A delivery robot's battery lies on its steel base plate and slides out endways for a change. Two of these parts bridge it and keep it from lifting or leaning when the robot drops off a sill.

Requirements:
- Battery: 100 mm wide, 120 mm high, 4.5 kg. It must slide through by hand with the part in place.
- Base plate: 5 mm thick, with a 5.5 mm hole 64 mm to each side of the battery's midline. Only its underside can be reached with a key once the robot is built up.
- Load: 3 g upward, 132 N, shared by the two.
- Room: 90 mm to each side of the midline, and 135 mm above the plate.
- Quantity: 2,000 a year.

A hat bent from flat bar goes over the battery in one piece. Inside it measures 102 mm by 120.5 mm, which leaves 1 mm at each side and 0.5 mm on top: free to slide, with little to rattle.

Each strap takes 66 N. In the middle of the 104 mm top that makes 66 × 104 / 4 = 1,716 N mm. Bar of 22 × 2 mm carries it at 117 MPa; at 1 mm thick it would reach 468 MPa and bend for good. Mild steel S235 takes the four bends at an inside radius of 2 mm.

The feet reach 72 mm from the midline. Each has a 6.4 mm hole for a pressed-in M5 nut, since the screws come from below and nobody can hold a loose nut beside the battery.

The model, in CadQuery:

```python
"""Battery strap. The battery slides through two of them.

z = 0 is the floor, 43 mm below the top of the base plate, where the feet stand; y = 0 is the battery's midline.
"""

import cadquery as cq

CLINCH_HOLE = 6.4
PLATE_Z = 38
PLATE_T = 5
LIGHT_T = 2
BATTERY = (180, 100, 120)
BATTERY_PLAY = 0.5
STRAP_W = 22
STRAP_FOOT = 20
SIDES = (-1, 1)
PLATE_TOP = PLATE_Z + PLATE_T
STRAP_Y = (BATTERY[1] + LIGHT_T) / 2 + 2 * BATTERY_PLAY
STRAP_SCREW_Y = STRAP_Y + STRAP_FOOT * 0.6
STRAP_IN_Y = STRAP_Y - LIGHT_T / 2
STRAP_OUT_Y = STRAP_Y + LIGHT_T / 2
STRAP_IN_Z = PLATE_TOP + BATTERY[2] + BATTERY_PLAY
STRAP_OUT_Z = STRAP_IN_Z + LIGHT_T


def both_ways(half):
    """A symmetric line from its +x half."""
    return [*half, *[(-u, v) for u, v in reversed(half)]]


outside = both_ways([(STRAP_Y + STRAP_FOOT, PLATE_TOP + LIGHT_T), (STRAP_OUT_Y, PLATE_TOP + LIGHT_T), (STRAP_OUT_Y, STRAP_OUT_Z)])
inside = both_ways([(STRAP_Y + STRAP_FOOT, PLATE_TOP), (STRAP_IN_Y, PLATE_TOP), (STRAP_IN_Y, STRAP_IN_Z)])

strap = cq.Workplane("YZ").polyline(outside + inside[::-1]).close().extrude(STRAP_W / 2, both=True)

# bends of inside radius LIGHT_T
for y, z, r in [
    (STRAP_OUT_Y, PLATE_TOP + LIGHT_T, LIGHT_T),
    (STRAP_IN_Y, PLATE_TOP, 2 * LIGHT_T),
    (STRAP_IN_Y, STRAP_IN_Z, LIGHT_T),
    (STRAP_OUT_Y, STRAP_OUT_Z, 2 * LIGHT_T),
]:
    for s in SIDES:
        strap = strap.edges(cq.selectors.NearestToPointSelector((0, s * y, z))).fillet(r)

screw_holes = (
    cq.Workplane("XY", origin=(0, 0, PLATE_TOP))
    .pushPoints([(0, s * STRAP_SCREW_Y) for s in SIDES])
    .circle(CLINCH_HOLE / 2)
    .extrude(LIGHT_T)
)

result = strap.cut(screw_holes)
```
